Middle gear of a two-stage reduction between a water turbine and the drive shaft of a pool cleaner. It runs submerged in chlorinated water, with no grease.
- Turns freely on a fixed steel pin, 7.94 mm across. Datum: the pin's axis, at the open face of the ball bearing.
- Ball bearing 8 x 22 x 7 mm, from 0 to 7 mm.
- Turbine's pinion: 16 teeth, module 0.8, shift +0.3, on an axis 44 mm away, from -0.6 to 7.3 mm.
- Drive gear: 93 teeth, module 0.8, shift -0.3, on the same axis as the turbine, from 9.4 to 15.7 mm.
- Wall of the frame at 18.1 mm. The housing leaves a radius of 41.6 mm round the large gear, but only 38.8 mm at a saddle below it, from 3.1 to 4.3 mm.
- Speed 164 rpm. With the wheels jammed, the drive gear's teeth take 56 N.
- Needed: 30,000 a year.

Both neighbours lie 44 mm away, so each pair has 110 teeth: 94 here against the turbine's 16, and 17 here against the drive gear's 93. Together they reduce 32.1 to 1. Acetal runs wet on steel and on itself without grease, and moulding gives both rows of teeth in one shot.

The 56 N acts on the small pinion, beyond the ball bearing, and would tip the gear. So the bore closes to a plain journal under the pinion, 6.1 mm long with 0.08 mm of play all round. The tooth force now falls between two supports. At the pinion's root it makes about 30 MPa over the 6.3 mm of contact. That leaves out the notch. Acetal starts to crack at sharp corners, so the pinion's roots have a radius of 0.25 mm, for which the gap of 0.89 mm between them has room, and which the drive gear's tips clear. With it the notch adds about half, which makes 45 MPa, against a yield of some 60 MPa.

The pinion has a shift of +0.3 for thicker roots, the large gear -0.3 to keep the centre distance. The large gear is cored from both faces to a 2 mm web with six ribs, so that it shrinks evenly and stays round. The bearing presses into a 21.9 mm seat.

The model, in CadQuery:

```python
"""Compound gear. Its origin is the open face of its bearing seat."""

import math
import cadquery as cq

WALL = 2.5
SHAFT_D = 7.938
BEARING_W = 7
SEAT_D = 21.9
MODULE, SHIFT, BACKLASH = 0.8, 0.3, 0.24
COMPOUND_TEETH = 94
PINION_TEETH = 17
PINION_ROOT_R = 0.25  # in the corners at the roots of the pinion's teeth, where acetal would crack
COMPOUND_X = 54.4
FRAME_LEFT = 75


def polar(r, degrees):
    return r * math.cos(math.radians(degrees)), r * math.sin(math.radians(degrees))


def turned(*profile):
    """Revolves a profile of (radius, height) about the z axis."""
    return cq.Workplane("XZ").polyline(profile).close().revolve(360, (0, 0, 0), (0, 1, 0))


def gear_outline(teeth, shift, z=0):
    """Involute teeth of 20 degrees, drawn at height z."""
    pitch_r, pressure = MODULE * teeth / 2, math.radians(20)
    base, root, tip = pitch_r * math.cos(pressure), pitch_r - MODULE * (1.25 - shift), pitch_r + MODULE * (1 + shift)
    involute = lambda a: math.tan(a) - a
    thick = MODULE * (math.pi / 2 + 2 * shift * math.tan(pressure)) - BACKLASH / 2
    half = lambda r: math.degrees(thick / 2 / pitch_r + involute(pressure) - involute(math.acos(min(base / r, 1))))
    radii = (max(base, root), (max(base, root) + tip) / 2, tip)
    wp = cq.Workplane("XY", origin=(0, 0, z))
    for k in range(teeth):
        middle = 360 * k / teeth
        up, down = [polar(r, middle - half(r)) for r in radii], [polar(r, middle + half(r)) for r in radii[::-1]]
        start = polar(root, middle - half(root))
        wp = wp.lineTo(*start) if k else wp.moveTo(*start)
        if base > root:
            wp = wp.lineTo(*up[0])
        wp = wp.threePointArc(up[1], up[2]).lineTo(*down[0]).threePointArc(down[1], down[2])
        if base > root:
            wp = wp.lineTo(*polar(root, middle + half(root)))
    return wp.close()


def pinion(z0, z1):
    """The pinion's teeth, with rounded corners at their roots."""
    root = MODULE * (PINION_TEETH / 2 - 1.25 + SHIFT)
    return (
        gear_outline(PINION_TEETH, SHIFT, z0)
        .extrude(z1 - z0)
        .edges("|Z")
        .filter(lambda e: math.hypot(e.Center().x, e.Center().y) < root + 0.1)
        .fillet(PINION_ROOT_R)
    )


def bearing_seat():
    """A seat from z = 0, with a lead-in and a floor that clears the inner ring."""
    r = SEAT_D / 2
    return turned((0, -1), (r + 0.4, -1), (r + 0.4, 0), (r, 0.5), (r, BEARING_W), (9, BEARING_W), (9, BEARING_W + 0.4), (0, BEARING_W + 0.4))


def pinion_journal(end):
    """The bore behind a bearing seat. Under the pinion it closes to a wet plain journal, so that the tooth force lies between two supports."""
    r = SHAFT_D / 2 + 0.08
    return turned((0, 0), (r + 0.5, 0), (r + 0.3, end - 7.5), (r, end - 6.5), (r, end - 0.4), (r + 0.4, end), (0, end))


COMPOUND_END = FRAME_LEFT - WALL - 0.2 - COMPOUND_X


def gear_pockets(teeth, hub_r, z0, z1):
    """Cores a gear out from both faces, leaving a web and six ribs."""
    rim, middle = MODULE * teeth / 2 - 3.6, (z0 + z1) / 2
    height = z1 - z0 + 2
    pockets = cq.Workplane("XY", origin=(0, 0, z0 - 1)).circle(rim).circle(hub_r).extrude(height)
    pockets = pockets.cut(cq.Workplane("XY", origin=(0, 0, middle)).box(2 * rim + 2, 2 * rim + 2, 2))
    rib = cq.Workplane("XY", origin=(0, 0, middle)).box(2 * rim + 2, 1.4, height + 2)
    for angle in (0, 60, 120):
        pockets = pockets.cut(rib.rotate((0, 0, 0), (0, 0, 1), angle))
    return pockets


result = (
    gear_outline(COMPOUND_TEETH, -SHIFT)
    .extrude(BEARING_W)
    .cut(gear_pockets(COMPOUND_TEETH, 13.5, 0, BEARING_W))
    .union(turned((0, BEARING_W), (13.5, BEARING_W), (13.2, BEARING_W + 2.1), (0, BEARING_W + 2.1)))
    .union(pinion(BEARING_W + 2.1, BEARING_W + 10))
    .union(cq.Workplane("XY", origin=(0, 0, BEARING_W + 10)).circle(11.8 / 2).extrude(COMPOUND_END - BEARING_W - 10, taper=5))
    .cut(bearing_seat())
    .cut(pinion_journal(COMPOUND_END))
)
```
